Fixed half of a direct-drive joint in a camera stabiliser. Datum: joint axis z; z = 0 is the face toward the turning rotor, which is 42 mm across and lies at minus z.
- Stator: bore 22, z = -3 to -13, glued on
- Two flanged bearings 10 x 19 x 5, flange 21 x 1, as far apart as the stator allows; up to 475 N each
- Supporting arm: 18 wide, comes in along +x to 11.5 from the axis; two M3 screws at x = 16, y = ±5.5; tilting moment 7.6 N m
- Driver board at z = 12.6: M2 screws on radius 16, at 120 and 240 degrees
- Cap: sits at z = 15.5, with a skirt 42 outside, 40 inside and 1.4 deep that reaches down round the base; M2.5 screws on radius 16, at 60, 180 and 300 degrees
- Two 2 mm stop pins on radius 11.7, at ±30 degrees
- Motor leads pass to the board
- Outdoors; 40 a year

The two bearings must share one axis, so one straight bore of 18.99 mm runs right through, turned in a single setting. Flanged bearings make that possible: each flange rests on an end face, and no inner shoulder is needed. Their middles come 15.9 mm apart.

Round the bore, a boss of 21.96 mm carries the stator. Its wall is only 1.5 mm, and one bearing loads it near its free end. But 475 N there, 8.9 mm from the step behind the stator, bends this tube with only about 9 MPa, and 6061-T6 yields at some 240 MPa. The body is 42 mm across, like the rotor, and 15.5 mm deep. A 37 mm bay holds the board, with lobes left standing for its screws and the cap's.

On the +x side a slot 18.1 mm wide takes the arm down to the 5.5 mm floor. Its walls are only the cut ends of the rim, 2.8 mm long: they centre the arm, but with 0.1 mm of play would let it turn nearly 2 degrees, so it is the clamping of the two screws that resists twisting. The tilting moment pries on the two M3 screws at a lever of about 4.5 mm, some 850 N each, which threads through the full floor hold. It is turned from 6061, then milled and anodised.

CAD program (build123d, mm):

```python
"""Joint base."""

import math
from build123d import *

def sin(degrees):
    return math.sin(math.radians(degrees))


def cos(degrees):
    return math.cos(math.radians(degrees))


def polar(r, *angles):
    return [(r * cos(a), r * sin(a)) for a in angles]


PITCH = {2: 0.4, 2.5: 0.45, 3: 0.5, 4: 0.7, 5: 0.8, 8: 1.25}
JOINT_BEARING = (10, 19, 5)
PIN_D = 2
LEAD_IN = 0.3
SLEEVE_D = 4
BRACKET_Z = -267
BRACKET_SHOULDER_D = 45
BRACKET_PIN_Z = 4
BRACKET_PIN_IN = 5
JOINT_D, JOINT_BASE, JOINT_FLOOR, JOINT_BAY, JOINT_REBATE = 42, 15.5, 5.5, 37, (39.6, 1.5)
JOINT_LOBE_R = 3.5
JOINT_CIRCLE = 16
LOBE_FILLET = 2.2
DRIVER_Z = 12.6
CAP_SCREWS, DRIVER_SCREWS = polar(JOINT_CIRCLE, 60, 180, 300), polar(JOINT_CIRCLE, 120, 240)
PHASE_WAY = polar(14.5, 150)[0]
STATOR_BORE = 22
STATOR_TOP = -3
BOSS_END = -13.4
STOP_PIN_R = 11.7
STOP_PIN_ANGLE = 30
STOP_PIN_IN = 4
STOP_PINS = polar(STOP_PIN_R, -STOP_PIN_ANGLE, STOP_PIN_ANGLE)
ARM_W = 18
ARM_PLAY = 0.05
TONGUE_SCREWS = [(16, -5.5), (16, 5.5)]
PAN_Z = -269
DOWN = (Align.CENTER, Align.CENTER, Align.MAX)


def half_section(points):
    """The half section of a round piece, from (radius, height) corners."""
    with BuildSketch(Plane.XZ) as half:
        Polygon(*points, align=None)
    return half.sketch


def holes(places, d, depth, face=Plane.XY):
    """Holes at places on a face whose z points out of the metal."""
    with Locations(*[face.location * Pos(x, y) for x, y in places]):
        Cylinder(d / 2, depth, align=DOWN, mode=Mode.SUBTRACT)


def blind_threads(places, d, depth, face=Plane.XY):
    holes(places, d, depth, face)
    holes(places, d - PITCH[d], depth + 3 * PITCH[d], face)


def top(z):
    return Plane.XY.offset(z)


def flank(angle, r, z=0):
    """The face that looks outward at that angle about z, r from the axis; its y is up."""
    return Plane((r * cos(angle), r * sin(angle), z), x_dir=(-sin(angle), cos(angle), 0), z_dir=(cos(angle), sin(angle), 0))


CENTRE = [(0, 0)]
JOINT_BOSS = STATOR_BORE / 2 - 0.02
BASE_FRONT = [(JOINT_BOSS - LEAD_IN, BOSS_END), (JOINT_BOSS, BOSS_END + LEAD_IN), (JOINT_BOSS, STATOR_TOP), (STATOR_BORE / 2 + 1, STATOR_TOP), (STATOR_BORE / 2 + 1, 0)]
BASE_RIM = [(JOINT_D / 2 - LEAD_IN, 0), (JOINT_D / 2, LEAD_IN), (JOINT_D / 2, JOINT_BASE - JOINT_REBATE[1])]
PAN_BASE_RIM = [(BRACKET_SHOULDER_D / 2 - LEAD_IN, 0), (BRACKET_SHOULDER_D / 2, LEAD_IN), (BRACKET_SHOULDER_D / 2, BRACKET_Z - PAN_Z), (JOINT_D / 2, BRACKET_Z - PAN_Z),
                (JOINT_D / 2, JOINT_BASE - JOINT_REBATE[1] - LEAD_IN), (JOINT_D / 2 - LEAD_IN, JOINT_BASE - JOINT_REBATE[1])]
BASE_REAR = [(JOINT_REBATE[0] / 2, JOINT_BASE - JOINT_REBATE[1]), (JOINT_REBATE[0] / 2, JOINT_BASE)]
JOINT_SEAT = JOINT_BEARING[1] / 2 - 0.005
BASE_BORE = [(JOINT_SEAT + LEAD_IN, JOINT_BASE), (JOINT_SEAT + LEAD_IN, JOINT_FLOOR), (JOINT_SEAT, JOINT_FLOOR - LEAD_IN), (JOINT_SEAT, BOSS_END + LEAD_IN), (JOINT_SEAT + LEAD_IN, BOSS_END)]
CAP_THREAD, DRIVER_THREAD = 7, 5.5


def joint_bay(lobes):
    with BuildSketch() as bay:
        Circle(JOINT_BAY / 2)
        with Locations(*lobes):
            Circle(JOINT_LOBE_R, mode=Mode.SUBTRACT)
        fillet([v for v in bay.vertices() if any(abs(math.dist((v.X, v.Y), lobe) - JOINT_LOBE_R) < 0.01 for lobe in lobes) and math.hypot(v.X, v.Y) > JOINT_BAY / 2 - 0.01], LOBE_FILLET)
    return bay.sketch


arm = True

with BuildPart() as base:
    revolve(half_section([*BASE_FRONT, *(BASE_RIM if arm else PAN_BASE_RIM), *BASE_REAR, *BASE_BORE]), Axis.Z)
    extrude(top(JOINT_FLOOR) * joint_bay(CAP_SCREWS + DRIVER_SCREWS), JOINT_BASE, dir=(0, 0, 1), mode=Mode.SUBTRACT)
    extrude(top(DRIVER_Z) * joint_bay(CAP_SCREWS), JOINT_BASE, dir=(0, 0, 1), mode=Mode.SUBTRACT)
    blind_threads(CAP_SCREWS, 2.5, CAP_THREAD, top(JOINT_BASE))
    blind_threads(DRIVER_SCREWS, 2, DRIVER_THREAD, top(DRIVER_Z))
    holes([PHASE_WAY], SLEEVE_D, JOINT_FLOOR, top(JOINT_FLOOR))
    if arm:  # the seat of the arm that carries this joint
        with Locations((0, 0, JOINT_FLOOR)):
            Box(JOINT_D, ARM_W + 2 * ARM_PLAY, JOINT_BASE, align=(Align.MIN, Align.CENTER, Align.MIN), mode=Mode.SUBTRACT)
        holes(TONGUE_SCREWS, 3, JOINT_FLOOR, top(JOINT_FLOOR))
        holes(STOP_PINS, PIN_D, STOP_PIN_IN, top(JOINT_FLOOR))
    else:
        holes(CENTRE, PIN_D, BRACKET_PIN_IN, flank(180, JOINT_D / 2, BRACKET_PIN_Z))

result = base.part
```
